Two small toothed-belt drives in a robot arm use the same 25-tooth pulley, three per arm, so 3,000 a year.

Shaft, measured from its end:
- 8 mm in diameter, with a 3 mm key whose top is 5.2 mm from the centre;
- M3 thread in the end, for a screw and a 1 mm washer that closes the belt's outer side;
- on one of the three shafts, a shoulder 15 mm in.

Belt: HTD 3M, 6 mm wide, centred 3.5 mm from the shaft's end. It goes on after the pulley, in a tight space, before the washer. Peak torque is about 1 Nm, reversing all day, so the key must not rattle.

Reversing torque of 1 Nm puts 1 / 0.0119 = 84 N on the belt, little for aluminium teeth. I turn the blank from 6061, broach the keyway, mill the 25 grooves to the HTD profile, tumble off the burrs that would cut the belt, and anodise.

The toothed part is 7 mm wide for the 6 mm belt. Only the inner side has a fixed flange, 28 mm across and 1.5 mm thick. The outer side stays open until the belt is on, and then the washer closes it.

Behind the flange an 18 mm hub brings the length to 15 mm, up to the shaft's shoulder. An M3 set screw in the hub presses straight on the key, which takes out its play. Between keyway and groove root almost 5 mm of metal is left.

CAD program (FreeCAD, mm):

```python
"""Pulley."""

import math
import FreeCAD as App
import Part
from FreeCAD import Vector

SHAFT, KEY = 8, 3
KEY_TOP = SHAFT / 2 + 0.4 * KEY
BELT_PITCH = 3
PULLEY_TEETH = 25
PITCH_LINE, GROOVE_DEEP, GROOVE_ROOT, GROOVE_FLANK, GROOVE_TIP = 0.38, 1.25, 0.9, 10, 0.3  # HTD 3M groove: root radius, flank angle, tip radius
PULLEY_WIDE, PULLEY_RIM, PULLEY_LONG, PULLEY_D, PULLEY_HUB = 7, 1.5, 15, 28, 18
PULLEY_SET_SCREW = 3
CHAMFER = 0.3


def turned(profile):
    """Revolves a profile of (diameter, place along the axis)."""
    points = [Vector(d / 2, 0, t) for d, t in profile]
    face = Part.Face(Part.makePolygon(points + points[:1]))
    return face.revolve(Vector(0, 0, 0), Vector(0, 0, 1), 360)


def rotate(point, angle):
    return App.Rotation(Vector(0, 0, 1), angle).multVec(point)


def pulley_d(teeth):
    return round(teeth * BELT_PITCH / math.pi - 2 * PITCH_LINE, 2)


def groove_flank(teeth):
    """One side of the groove on +x: the centres of its root and tip arcs, and where root, flank and tip end."""
    radius = pulley_d(teeth) / 2
    along, across = (rotate(Vector(1, 0, 0), GROOVE_FLANK + turn) for turn in (0, 90))
    root = Vector(radius - GROOVE_DEEP + GROOVE_ROOT, 0, 0)
    beside = root + across * (GROOVE_ROOT + GROOVE_TIP)
    tip = beside + along * (math.sqrt((radius - GROOVE_TIP) ** 2 - beside.dot(across) ** 2) - beside.dot(along))
    return root, tip, [root + across * GROOVE_ROOT, tip - across * GROOVE_TIP, tip * (radius / tip.Length)]


def toothed_face(teeth):
    """The section through the teeth."""
    radius = pulley_d(teeth) / 2
    root, tip, ends = groove_flank(teeth)
    middle = (ends[1] - tip) + (ends[2] - tip)
    tip_middle = tip + middle * (GROOVE_TIP / middle.Length)
    root_middle = root - Vector(GROOVE_ROOT, 0, 0)
    edges = []
    for turn in (360 * k / teeth for k in range(teeth)):
        before, after = ([rotate(Vector(p.x, side * p.y, 0), turn) for p in ends + [tip_middle]] for side in (-1, 1))
        land_middle = rotate(Vector(radius, 0, 0), turn + 180 / teeth)
        following = rotate(before[2], 360 / teeth)
        edges += [
            Part.Arc(before[2], before[3], before[1]).toShape(),
            Part.LineSegment(before[1], before[0]).toShape(),
            Part.Arc(before[0], rotate(root_middle, turn), after[0]).toShape(),
            Part.LineSegment(after[0], after[1]).toShape(),
            Part.Arc(after[1], after[3], after[2]).toShape(),
            Part.Arc(after[2], land_middle, following).toShape(),
        ]
    return Part.Face(Part.Wire(edges))


# Hub and rim
rim_bottom = -PULLEY_WIDE - PULLEY_RIM
body = turned([
    (0, -PULLEY_LONG),
    (PULLEY_HUB - 2 * CHAMFER, -PULLEY_LONG),
    (PULLEY_HUB, -PULLEY_LONG + CHAMFER),
    (PULLEY_HUB, rim_bottom),
    (PULLEY_D - 2 * CHAMFER, rim_bottom),
    (PULLEY_D, rim_bottom + CHAMFER),
    (PULLEY_D, -PULLEY_WIDE - CHAMFER),
    (PULLEY_D - 2 * CHAMFER, -PULLEY_WIDE),
    (0, -PULLEY_WIDE),
])

# Teeth, with the chamfer at their free end
teeth = toothed_face(PULLEY_TEETH)
teeth.translate(Vector(0, 0, -PULLEY_WIDE))
teeth = teeth.extrude(Vector(0, 0, PULLEY_WIDE))
end_radius = pulley_d(PULLEY_TEETH) / 2 - CHAMFER
teeth = teeth.common(Part.makeCone(end_radius + PULLEY_WIDE, end_radius, PULLEY_WIDE, Vector(0, 0, -PULLEY_WIDE)))
pulley = body.fuse(teeth).removeSplitter()

# Bore, chamfered at both ends
bore = turned([
    (0, -PULLEY_LONG),
    (SHAFT + 2 * CHAMFER, -PULLEY_LONG),
    (SHAFT, -PULLEY_LONG + CHAMFER),
    (SHAFT, -CHAMFER),
    (SHAFT + 2 * CHAMFER, 0),
    (0, 0),
])
pulley = pulley.cut(bore)

# Keyway
keyway = Part.makeBox(KEY_TOP + 0.2, KEY, PULLEY_LONG, Vector(0, -KEY / 2, -PULLEY_LONG))
pulley = pulley.cut(keyway)

# Set screw hole, from the keyway out through the hub
set_screw = Part.makeCylinder(PULLEY_SET_SCREW / 2, (PULLEY_HUB - SHAFT) / 2 + 1,
                              Vector(SHAFT / 2, 0, 2.7 - PULLEY_LONG), Vector(1, 0, 0))
pulley = pulley.cut(set_screw)

result = pulley
Part.show(result)
```
